Side plate of a drone's cargo hook. Two enclose the jaw, inner faces 10.2 mm from the middle plane; 120 a year. Origin: the upper pin, y up, mm.

- 10 mm pins: upper (0, 0), jaw (−20, −180), stop (21.4, −167.6)
- 14 mm bush of the latch: (−9.1, −89.2)
- M5 bolts: (±22, −59)
- 4 mm spring dowel: (4.5, −40.1)
- M5 × 0.5 sensors: (−27, −142), (14.5, −78.2)
- 5 mm cable grommet: (−9.1, −74.2)

A sling ring of 14 mm stock hangs at x = 0 on the jaw, whose top is at y = −173, and must drop out when the jaw opens.

The hook rolls 45° sideways under a flat crown 23 mm above the upper pin.

Loads for each plate: 1.3 kN at the upper pin, and an estimated 22 kN blow at the stop pin when a full load is let go. Outdoors.

The blow at the stop pin settles the thickness. On a 10 mm pin, 22 kN gives 367 MPa in a 6 mm plate and 550 MPa in one of 4 mm, which is more than 7075 yields at. So it is 6 mm 7075, with that blow still to be tested. The steady pull is minor: 1.3 kN on the 84 mm² beside the upper pin is 15 MPa.

The ring hangs in a 16 mm slot, open at the bottom, so it falls free. The leg across the slot from the jaw's pin ends at −180, 18 mm shorter than the other, to leave the ring a way out.

The head is a 12 mm radius. With the hook rolled 45°, its outer edge rises to 20 mm and clears the crown by 3 mm.

A water jet cuts the outline, as a laser's heat would leave fine cracks in the edge of 7075, where the blow pulls on it; the holes that locate pins and bush are drilled and reamed in a jig. Both plates get all the holes, so one part serves either side.

CAD program (CadQuery, mm):

```python
"""Cheek."""

import math
import cadquery as cq

CHEEK_T = 6
PIN_D = 10
PIN_PLAY = 0.05
HOOK_W, HOOK_L, HOOK_HEAD, HOOK_NECK, HOOK_SHOULDER, THROAT_W, THROAT_TOP = 64, 198, 12, -36, -54, 16, -148
LIP_END = -180  # the short leg leaves a gap of 20 to the open jaw
JAW_PIN = (-20, -180)
JAW_OPEN = 60
TAIL_L = 91
TAIL_SIDES = (-8, 5)
TAIL_RAMP, TIP_R, BEARING_ANGLE = 18, 1, 10  # the ramp pushes the sear aside as the jaw is shut
SEAR_D = 12
SEAR_BUSH = (14, 12, 6)
SEAR_TURN = 50
LEVER_D = 6
SPRING_ARM = 15
SPRING_D = 6
SPRING_L = 36
SPRING_PIN = (4, 16)
SENSOR_AT = (-27, -142)
SENSOR_ARM, LEAD_HOLE_OVER, LEAD_HOLE = 26, 15, 5  # a second sensor sees the sear's lever at home; locked is both in series
HOOK_BOLT_HOLE = 5.2
STOP_ALONG = 42  # from the jaw's pin along its tail to the pin that stops the toe when shut and the tail when open


def sin(angle):
    return math.sin(math.radians(angle))


def cos(angle):
    return math.cos(math.radians(angle))


def polar(radius, angle):
    return cq.Vector(radius * cos(angle), radius * sin(angle))


PIN_R = (PIN_D - PIN_PLAY) / 2
TAIL_TIP = cq.Vector(TAIL_SIDES[1] - TIP_R, TAIL_L - TIP_R / math.tan(math.radians(45 - TAIL_RAMP / 2)))  # centre of its rounding
SEAR_AT = (cq.Vector(*JAW_PIN) + TAIL_TIP + polar(TIP_R + SEAR_D / 2, BEARING_ANGLE)).toTuple()[:2]
LEVER_HOME = SEAR_TURN / 2
SPRING_FOOT = (cq.Vector(*SEAR_AT) + polar(SPRING_ARM, LEVER_HOME) + cq.Vector(0, (LEVER_D + SPRING_D * sin(LEVER_HOME)) / 2 / cos(LEVER_HOME))).toTuple()[:2]
SENSORS = [SENSOR_AT, (cq.Vector(*SEAR_AT) + polar(SENSOR_ARM, LEVER_HOME)).toTuple()[:2]]  # the jaw's, the sear's
LEAD_HOLE_AT = (SEAR_AT[0], SEAR_AT[1] + LEAD_HOLE_OVER)
SPRING_PIN_AT = (SPRING_FOOT[0], SPRING_FOOT[1] + SPRING_L + SPRING_PIN[0] / 2)
STOP_BESIDE = TAIL_SIDES[1] + PIN_R
JAW_STOP = (JAW_PIN[0] + STOP_BESIDE * cos(JAW_OPEN) + STOP_ALONG * sin(JAW_OPEN), JAW_PIN[1] - STOP_BESIDE * sin(JAW_OPEN) + STOP_ALONG * cos(JAW_OPEN))
HOOK_BOLTS = [(-22, -59), (22, -59)]


def make_cheek():
    throat_r = THROAT_W / 2
    outline = (
        cq.Workplane("XY")
        .moveTo(HOOK_HEAD, 0)
        .threePointArc((0, HOOK_HEAD), (-HOOK_HEAD, 0))
        .lineTo(-HOOK_HEAD, HOOK_NECK)
        .lineTo(-HOOK_W / 2, HOOK_SHOULDER)
        .lineTo(-HOOK_W / 2, -HOOK_L)
        .lineTo(-throat_r, -HOOK_L)
        .lineTo(-throat_r, THROAT_TOP - throat_r)
        .threePointArc((0, THROAT_TOP), (throat_r, THROAT_TOP - throat_r))
        .lineTo(throat_r, LIP_END)
        .lineTo(HOOK_W / 2, LIP_END)
        .lineTo(HOOK_W / 2, HOOK_SHOULDER)
        .lineTo(HOOK_HEAD, HOOK_NECK)
        .close()
    )
    return (
        outline.extrude(CHEEK_T)
        .edges("|Z")
        .filter(lambda e: e.Center().y < -5 and abs(e.Center().y - THROAT_TOP) > THROAT_W)
        .fillet(7)
        .faces(">Z")
        .workplane(origin=(0, 0, 0))
        .pushPoints([(0, 0), JAW_PIN, JAW_STOP])
        .hole(PIN_D)
        .pushPoints([SEAR_AT])
        .hole(SEAR_BUSH[0])
        .pushPoints(HOOK_BOLTS)
        .hole(HOOK_BOLT_HOLE)
        .pushPoints([SPRING_PIN_AT])
        .hole(SPRING_PIN[0])
        .pushPoints(SENSORS)
        .hole(5)  # M5 x 0.5
        .pushPoints([LEAD_HOLE_AT])
        .hole(LEAD_HOLE)
    )


result = make_cheek()
```
